- When a curling robot kneels, this post carries its left front thigh on the ice.
- Start at the hip axis on the thigh's lower face, z toward the ice, x toward the knee at 300.
- The thigh's end is round, 61 mm in radius. It has M5 threads at (-31, 28), (-44, 0) and (-31, -28).
- A sliding pad, 60 mm across, sits at z = 103, centred on (-66, -60). Three M4 screws on a 19 mm radius hold it.
- The folded lower leg turns about the knee and sweeps out to a radius of 318 mm.
- Load: 400 N along z, plus light sliding drag.
- Meltwater, -10 °C.
- Two a year.

The pad sits outside the thigh's end, so the post has to reach sideways and stay out of the leg's sweep. One hollow nylon print does both without tooling.

The column is 60 mm across with 6 mm walls. Under 400 N its wall sees 0.4 MPa, so PA12 is ample. A sloping web joins it to an 11 mm sole under the thigh. The sole follows the thigh's round end and stops at x = -23, which keeps it 5 mm outside the sweep.

The ice pushes 28 mm beyond the thigh's edge, which makes 11 N m. The farthest of the three M5 screws then holds only about 150 N. Their heads sit on the sole, and straight passages give a key access from the pad's side.

The pad's screws will be undone often, so I leave 5 mm holes for hot-set M4 inserts. A 24 mm opening under the pad lets loose powder out of the column.

The part in build123d (millimetres):

```python
"""Left slider post. z = 0 lies 20 mm inside the thigh: its lower face is at z = 20, and the pad sits at z = 123."""

from collections import defaultdict, namedtuple
from math import acos, atan2, cos, degrees, hypot, radians, sin
from build123d import *

AXIS_Z = 225  # all six swing axes, above the ice
PITCH = {3: 0.5, 4: 0.7, 5: 0.8, 6: 1}
CLEAR = {3: 3.4, 4: 4.5, 5: 5.5, 6: 6.6}
DRILL_POINT = 0.3  # 118 degrees, in diameters
END_Z = -90
HIP_OUT_Z = -20
KNEE_OUT_Z = HIP_OUT_Z - END_Z
THIGH_R = 61
SHELL_T = 20
POST_AT, POST_R, PAD_T, PAD_BOLT_R = (-66, 60), 30, 12, 19
POST_SCREWS = [(-31, -28), (-44, 0), (-31, 28)]
THIGH_Z = KNEE_OUT_Z + SHELL_T
POST_END = AXIS_Z - THIGH_Z - PAD_T


def polar(radius, angle, about=(0, 0)):
    return (about[0] + radius * cos(radians(angle)), about[1] + radius * sin(radians(angle)))


def circle_of(radius, count, start=0, about=(0, 0)):
    return [polar(radius, start + 360 * k / count, about) for k in range(count)]


Holes = namedtuple("Holes", "kind d face points depth blind head sink pointed", defaults=(False, None, None, False))


def above(z):
    return Plane((0, 0, z), (1, 0, 0), (0, 0, 1))


def drilled(d, face, points, depth, blind=False):
    return Holes("drill", d, face, points, depth, blind)


def core_of(holes):
    """Diameter and depth of the drill that goes ahead of a tap or a reamer."""
    if holes.kind == "tap":
        return holes.d - PITCH[holes.d], holes.depth + 2 * PITCH[holes.d] * holes.blind
    return (round(holes.d - 0.2, 1), holes.depth + holes.blind) if holes.kind == "ream" else (holes.d, holes.depth)


DOWN = (Align.CENTER, Align.CENTER, Align.MAX)


def drill(*sets):
    """Cuts these holes in the part that is being built."""
    for holes in sets:
        with Locations(*[holes.face.location * Pos(*p) for p in holes.points]):
            Cylinder(holes.d / 2, holes.depth, align=DOWN, mode=Mode.SUBTRACT)
            if holes.blind and holes.kind != "drill":
                Cylinder(core_of(holes)[0] / 2, core_of(holes)[1], align=DOWN, mode=Mode.SUBTRACT)
            if holes.pointed:
                with Locations((0, 0, -holes.depth)):
                    Cone(0, core_of(holes)[0] / 2, DRILL_POINT * core_of(holes)[0], align=DOWN, mode=Mode.SUBTRACT)
            if holes.head:
                Cylinder(holes.head[0] / 2, holes.head[1], align=DOWN, mode=Mode.SUBTRACT)
            if holes.sink:
                Cone(holes.d / 4, holes.sink / 2, holes.sink / 2 - holes.d / 4, align=DOWN, mode=Mode.SUBTRACT)


def disc(radius, z, at=(0, 0), bore=0):
    with BuildSketch(above(z)) as face:
        with Locations(at):
            Circle(radius)
            if bore:
                Circle(bore, mode=Mode.SUBTRACT)
    return face.sketch


def panel(x0, x1, y0, y1, z, corner=0):
    with BuildSketch(above(z)) as face:
        with Locations(((x0 + x1) / 2, (y0 + y1) / 2)):
            Rectangle(abs(x1 - x0), abs(y1 - y0))
        if corner:
            fillet(face.vertices(), corner)
    return face.sketch


def strap(circles, z=0):
    """Circles (centre, radius), each joined to the next by its two tangents."""
    with BuildSketch(above(z)) as face:
        for centre, radius in circles:
            with Locations(centre):
                Circle(radius)
        for (a, ra), (b, rb) in zip(circles, circles[1:]):
            way, spread = degrees(atan2(b[1] - a[1], b[0] - a[0])), degrees(acos((ra - rb) / hypot(b[0] - a[0], b[1] - a[1])))
            Polygon(polar(ra, way - spread, a), polar(rb, way - spread, b), polar(rb, way + spread, b), polar(ra, way + spread, a), align=None)
    return face.sketch


def kinks(sketch):
    """The vertices at which an outline has a corner."""
    ends = defaultdict(list)
    for edge in sketch.edges():
        for t in (0, 1):
            ends[round((edge @ t).X, 2), round((edge @ t).Y, 2)].append(edge % t)
    return [v for v in sketch.vertices() if len(ways := ends[round(v.X, 2), round(v.Y, 2)]) == 2 and ways[0].cross(ways[1]).length > 0.01]


POST_SEAT = SHELL_T + 11
POST_HOLES = Holes("drill", CLEAR[5], above(POST_END), POST_SCREWS, POST_END - SHELL_T, head=(10.5, POST_END - POST_SEAT))


def make_right_slider_post():
    """Stands on the ice behind the hip while the leg grips the stone."""
    root = (-42, 4)
    toward = degrees(atan2(root[1] - POST_AT[1], root[0] - POST_AT[0]))
    with BuildPart() as post:
        extrude(strap([(POST_AT, POST_R - 2), (root, 18)], SHELL_T), 75)
        split(bisect_by=Plane((*polar(POST_R, toward, POST_AT), SHELL_T + 58), z_dir=(*polar(1, toward), 1)), keep=Keep.BOTTOM)
        with BuildSketch(above(SHELL_T)) as sole:
            Circle(THIGH_R)
            add(panel(-23, THIGH_R, -THIGH_R, THIGH_R, 0), mode=Mode.SUBTRACT)
            fillet(kinks(sole), 4)
        extrude(amount=POST_SEAT - SHELL_T)
        extrude(disc(POST_R, SHELL_T, POST_AT), POST_END - SHELL_T)
        extrude(disc(12, POST_END, POST_AT), -20, mode=Mode.SUBTRACT)
        extrude(disc(POST_R - 6, POST_SEAT, POST_AT), POST_END - 14 - POST_SEAT, mode=Mode.SUBTRACT)
        drill(POST_HOLES, drilled(5, above(POST_END), circle_of(PAD_BOLT_R, 3, 0, POST_AT), 10))
    return post.part


result = mirror(make_right_slider_post(), Plane.XZ)
```
